Three upright fingers of a robot hand stand on one piece at the top of the palm. x runs across the hand, y toward its back, z up from the arm's mounting face.
- Finger feet: centres at x -22, 2.5 and 27, all y 7; faces at z 113.5, 119.5 and 116. Each has four M1.6 threads on a 15.8 mm square and a 3.94 mm pilot, 0.8 mm high, at y 8.
- A four-wire cable leaves each foot at y 14.1 and goes to the back.
- Palm frame: front wall at y -4, bearing up to z 119.4 at most; other wall tops at z 108.5. M2.5 screws come through the front wall at (x, z) -22, 111; -0.5, 116.8; 5.5, 116.8; 27, 113.3. Two 2.5 mm pins sit at x -9.75 and 14.75, z 111.
- A back plate lies at y 20.5, with M2 screws in line with the pins.
- Each finger may be pulled toward -y with 55 N at z 205, for seconds.
- 150 a year.

The feet stand at three heights, so the bridge is one bar with three steps, 5, 11 and 7.5 mm high. One setting then holds all three fingers true to each other. At 150 a year I mill it from 6061 and need no tooling.

The finger screws come from below. Their counterbores leave 2.4 mm under each head. A 7 mm slot in each foot is open to the back, so a cable with its plug already on can be laid in sideways.

The frame's screws enter the front in threads 6 mm deep, and the two pins set the position. A fingertip pushed back presses the bridge onto the frame's walls. A pull forward is the hard case: 3 × 55 N × 86 mm = 14 N m, with the screws only 2.6 to 8.4 mm below the top edge of contact. Shared out by lever on a stiff bar, that puts about 980 N on the screw at x -22. The outer steps are too low for a second row, but the middle one has room for two more M2.5 screws at z 111, straight below its present pair. They bring the 980 N down to about 450 N, so add them here and in the frame before either is made. This joint still needs a load test.

The part in CadQuery (millimetres):

```python
"""Finger bridge. Screwed to the frame at its front, it rests on the frame's walls at its back, where a grasp presses it down."""

from math import radians, tan
import cadquery as cq

FINGER_PITCH, MIDDLE_X, FINGER_Y = 24.5, 2.5, 7
ROOT = {"index": (MIDDLE_X + FINGER_PITCH, FINGER_Y, 141), "middle": (MIDDLE_X, FINGER_Y, 144.5),
        "ring": (MIDDLE_X - FINGER_PITCH, FINGER_Y, 138.5)}
FINGERS = ("index", "middle", "ring")
HALF, REACH, SIDE = 9.6, 25, 11
BOLT, GRIP = 7.9, 2.4
PILOT_D, PILOT_H, PILOT_Z = 4, 0.8, -1
LEAD_IN = 0.3
WINDOW_LOW = -8.8
WINDOW_HIGH = -5.4
REAM_ROOM = 0.55
LIGHT_PRESS = 0.02
NOTCH_D = 3.4
DECK_Z = 108.5
BRIDGE_BACK = 20.5
BRIDGE_FRONT = FINGER_Y - SIDE
GAPS = [MIDDLE_X - FINGER_PITCH / 2, MIDDLE_X + FINGER_PITCH / 2]
BRIDGE_PIN_Z = 111
BRIDGE_PIN_DEPTH = 4.5
BRIDGE_SCREWS = [(ROOT["ring"][0], 111), (MIDDLE_X - 3, 116.8), (MIDDLE_X + 3, 116.8), (ROOT["index"][0], 113.3)]  # as high as each seat allows
BRIDGE_PIN_D = 2.5
PITCH = {2: 0.4, 2.5: 0.45}
CLEAR = {1.6: 1.8}
Y, Z = cq.Vector(0, 1, 0), cq.Vector(0, 0, 1)


def drill(point, direction, profile):
    """Revolves a profile of (depth, radius) points about a direction square to X."""
    plane = cq.Plane(origin=point, xDir=direction, normal=(1, 0, 0))
    return cq.Workplane(plane).polyline(profile).close().revolve(360, (0, 0), (1, 0))


def reamed(point, direction, d, depth, lead_in):
    """A blind seat, drilled a little deeper for the reamer."""
    r, end = d / 2, depth + REAM_ROOM
    return drill(point, direction, [(0, 0), (0, r + lead_in), (lead_in, r), (depth, r),
                                    (depth, r - 0.1), (end, r - 0.1), (end, 0)])


def tapped(point, direction, size, depth, run_out=3):
    """A blind thread, its core drilled run_out pitches deeper."""
    core, drilled = size - PITCH[size], depth + run_out * PITCH[size]
    return drill(point, direction, [(0, 0), (0, size / 2), (depth, size / 2), (depth, core / 2),
                                    (drilled, core / 2), (drilled + core / 2 * tan(radians(20)), 0)])


PLUG_Z = (WINDOW_LOW + WINDOW_HIGH) / 2
WINDOW_FRONT = FINGER_Y - PLUG_Z - 2.4

ends = [ROOT["ring"][0] - HALF - 0.8, GAPS[0] + 1, GAPS[1] - 1, ROOT["index"][0] + HALF + 0.8]
bridge = cq.Workplane("XY")
for digit, x0, x1 in zip(FINGERS[::-1], ends, ends[1:]):
    bridge = bridge.union(
        cq.Workplane("XY", origin=(x0, BRIDGE_FRONT, DECK_Z))
        .box(x1 - x0, BRIDGE_BACK - BRIDGE_FRONT, ROOT[digit][2] - REACH - DECK_Z, centered=False)
    )

for digit in FINGERS:
    x, y, z = ROOT[digit]
    top = z - REACH
    # Where a module's base is screwed on: four counterbores and the pilot's recess.
    bridge = bridge.cut(reamed((x, y - PILOT_Z, top), -Z, PILOT_D, PILOT_H + 0.2, LEAD_IN))
    seat = cq.Workplane("XY", origin=(x, y, top))
    bridge = bridge.cut(seat.rarray(2 * BOLT, 2 * BOLT, 2, 2).circle(CLEAR[1.6] / 2).extrude(-GRIP))
    bridge = bridge.cut(
        seat.workplane(offset=-GRIP).rarray(2 * BOLT, 2 * BOLT, 2, 2).circle((NOTCH_D - 0.2) / 2).extrude(-REACH)
    )
    window = (
        cq.Workplane("XY", origin=(x, WINDOW_FRONT, DECK_Z))
        .box(7, 30 - WINDOW_FRONT, REACH, centered=(True, False, False))
        .edges("|Z").fillet(2.1)
    )
    bridge = bridge.cut(window)

for x, z in BRIDGE_SCREWS:
    bridge = bridge.cut(tapped((x, BRIDGE_FRONT, z), Y, 2.5, 6))
for x in GAPS:
    bridge = bridge.cut(reamed((x, BRIDGE_FRONT, BRIDGE_PIN_Z), Y, BRIDGE_PIN_D - LIGHT_PRESS, BRIDGE_PIN_DEPTH, LEAD_IN))
    bridge = bridge.cut(tapped((x, BRIDGE_BACK, BRIDGE_PIN_Z), -Y, 2, 5))

result = bridge
```
